- Closes the lower end of a lifting ram in a stacker's mast and lets the oil in. Four rams per truck, 160 a year.
- Datum: the underside, which stands on a 25.4 mm steel plate with an 11 mm hole on the ram's axis.
- Barrel: honed steel tube, 53.975 mm outside, 4.76 mm wall. It is joined for good, and the joint must be as strong as the wall.
- The tube starts 58 mm up. The piston lands on the base at 62 mm.
- Oil port: M14 x 1.5 to ISO 9974, square to the axis, 34 mm up, with a 22 mm sealing washer.
- Pressure: 200 bar at the relief valve, 300 bar in the proof test.
- The ram pushes only, and must not shift sideways on its plate.

At 300 bar the oil tries to push base and barrel apart with 30 MPa x 1552 mm² = 47 kN, so the weld decides the shape. I turn a 45° groove into the top of the base, deep enough for a weld through the tube's whole wall. A spigot, 0.3 mm under the tube's bore, centres the tube and backs the weld. A 0.6 mm land sets the tube's height. The full wall then carries about 63 MPa in the proof test. S355 suits both the weld and the lathe.

The height is a stack. An M10 thread from below, 17 mm deep, holds the ram down; its drill point ends 24 mm up. The port's bore begins just under 28 mm, which leaves nearly 4 mm of steel between them. An 8 mm hole leads from the port up to the piston's landing face.

On the round flank a 24 mm spot face, 3 mm deep, gives the sealing washer a flat seat.

CAD program (build123d, mm):

```python
"""Ram base."""

from build123d import *

X, Y, Z = Vector(1, 0, 0), Vector(0, 1, 0), Vector(0, 0, 1)
FOOTED = (Align.CENTER, Align.CENTER, Align.MIN)
PITCH = {3: 0.5, 4: 0.7, 5: 0.8, 6: 1, 8: 1.25, 10: 1.5, 12: 1.75, 14: 1.5, 16: 2}
TUBE_D = 53.975
TUBE_WALL = 4.76
BASE_H = 58
RAM_FLOOR = 62
PORT_Z = 34
WELD_ROOT, WELD_LAND = 2, 0.6  # a 45 degree groove in the base, backed by its spigot, for a weld through the barrel's whole wall
PORT_SPOT_D = 24
PORT_SPOT = 3


def aim(at, way=Z, across=None):
    """The place whose z axis points along way."""
    way = Vector(way).normalized()
    return Plane(at, x_dir=across or (X if abs(way.X) < 1e-6 else Z), z_dir=way).location


def outline(corners, radius=0, plane=Plane.XY):
    """A polygon with rounded corners; a corner's third number is its own radius."""
    with BuildSketch() as sketch:
        Polygon(*[c[:2] for c in corners], align=None)
        for c in corners:
            if r := c[2] if len(c) > 2 else radius:
                fillet(sketch.vertices().sort_by_distance((*c[:2], 0))[0], r)
    return plane * sketch.sketch


def peg(d, starts, way, length, mode=Mode.ADD):
    with Locations(*[aim(at, way) for at in starts]):
        Cylinder(d / 2, length, align=FOOTED, mode=mode)


def drill(d, starts, way, depth):
    peg(d, starts, way, depth, Mode.SUBTRACT)


def blind(d, starts, way, depth):
    """A drilled hole that ends in the drill's point."""
    drill(d, starts, way, depth)
    with Locations(*[aim(Vector(at) + way * depth, way) for at in starts]):
        Cone(d / 2, 0, 0.3 * d, align=FOOTED, mode=Mode.SUBTRACT)


def tap(d, starts, way, depth):
    """A blind thread, drilled three pitches deeper."""
    blind(round(d - PITCH[d], 1), starts, way, depth + 3 * PITCH[d])
    drill(d, starts, way, depth)


def section(*corners):
    """The half section (radius, z) of a turned piece from corners (diameter, z); a third number chamfers that corner."""
    points, out = [Vector(c[0] / 2, c[1]) for c in corners], []
    for k, c in enumerate(corners):
        near = [points[k - 1], points[(k + 1) % len(points)]]
        out += [points[k] + (p - points[k]).normalized() * c[2] for p in near] if len(c) > 2 else [points[k]]
    return [(round(p.X, 4), round(p.Y, 4)) for p in out]


def spin(half_section, mode=Mode.ADD):
    revolve(outline(half_section, plane=Plane.XZ), Axis.Z, mode=mode)


TUBE_BORE = TUBE_D - 2 * TUBE_WALL
LAND_D = TUBE_BORE + 2 * WELD_LAND
RAM_BASE = section((0, 0), (TUBE_D, 0, 1), (TUBE_D, BASE_H - WELD_ROOT - TUBE_WALL + WELD_LAND), (LAND_D, BASE_H - WELD_ROOT), (LAND_D, BASE_H), (TUBE_BORE - 0.3, BASE_H),
                   (TUBE_BORE - 0.3, RAM_FLOOR, 0.8), (0, RAM_FLOOR))
PORT = Vector(0, PORT_SPOT - TUBE_D / 2, PORT_Z)

with BuildPart() as part:
    spin(RAM_BASE)
    tap(10, [(0, 0, 0)], Z, 17)
    drill(PORT_SPOT_D, [PORT], -Y, PORT_SPOT)
    blind(12.5, [PORT], Y, 25)
    drill(14, [PORT], Y, 14)  # ISO 9974 port M14 x 1.5
    drill(8, [(0, 0, RAM_FLOOR)], -Z, RAM_FLOOR - PORT_Z)

result = part.part
```
